A 50 mm stack of one hundred of these sheets carries the magnets of an eight-pole rotor and passes their torque to the shaft. That makes 5,000,000 a year.

From the rotor's axis: the shaft's seat is 22.03 mm across and has one groove, 5 mm wide, with its floor 9.7 mm from the axis. The groove must end up on the middle of a pole, because the encoder is set to it. The stack is bonded first and then pressed on. Eight magnet segments are glued round the outside. They are 3.5 mm thick, with an inner radius of 15.68 mm, and adjacent segments leave parallel gaps of 1.8 mm. They should find their places without a jig and must not creep round if the glue softens.

Peak torque is 7.2 N m, top speed 5000 rpm, and the rotor gets about as hot as its housing, 100 °C.

Bore, tab and outline position everything else, so a compound die cuts them in one stroke from 0.5 mm M400-50A.

The body is 31.3 mm across, which leaves 0.03 mm under each magnet for glue. Between the 22 mm bore and the rim, 4.65 mm of steel carries the flux from pole to pole.

Eight nibs, 1.6 mm wide and 1.5 mm high, stand in the gaps with 0.1 mm of play on each side. They space the magnets during gluing. If the glue let go, each nib would take 7.2 N m / 16.4 mm / 8 = 55 N, spread along the whole stack.

A tab in the bore, 4.96 mm wide, lines the sheets up and runs in the shaft's groove with 0.02 mm a side. It lies halfway between two nibs, on a pole's middle. The bore gives 0.03 mm of grip on the shaft; should that slip, the tab carries about 690 N over 50 mm.

The model, in OpenSCAD:

```openscad
// Rotor lamination. The nibs space the magnets and take their torque. The tab in the bore lines the sheets up, and runs in the shaft's groove.

$fn = 192;

CORE_SEAT_D = 22;
GROOVE_W = 5;
GROOVE_FLOOR = 9.7;
CLOCK_PLAY = 0.02;
SHEET_T = 0.5;
POLES = 8;
ROTOR_CORE_D = 31.3;
NIB_W = 1.6;
NIB_H = 1.5;

module rounded_rectangle(size, r) {
    offset(r = r)
        offset(delta = -r)
            square(size, center = true);
}

module sheet() {
    linear_extrude(height = SHEET_T) {
        difference() {
            union() {
                circle(d = ROTOR_CORE_D);
                for (i = [0 : POLES - 1])
                    rotate((i + 0.5) * 360 / POLES)
                        translate([ROTOR_CORE_D / 2, 0])
                            rounded_rectangle([2 * NIB_H, NIB_W], 0.3);
            }
            circle(d = CORE_SEAT_D);
        }
        translate([GROOVE_FLOOR + 0.1 + NIB_H, 0])
            rounded_rectangle([2 * NIB_H, GROOVE_W - 2 * CLOCK_PLAY], 0.3);
    }
}

sheet();
```
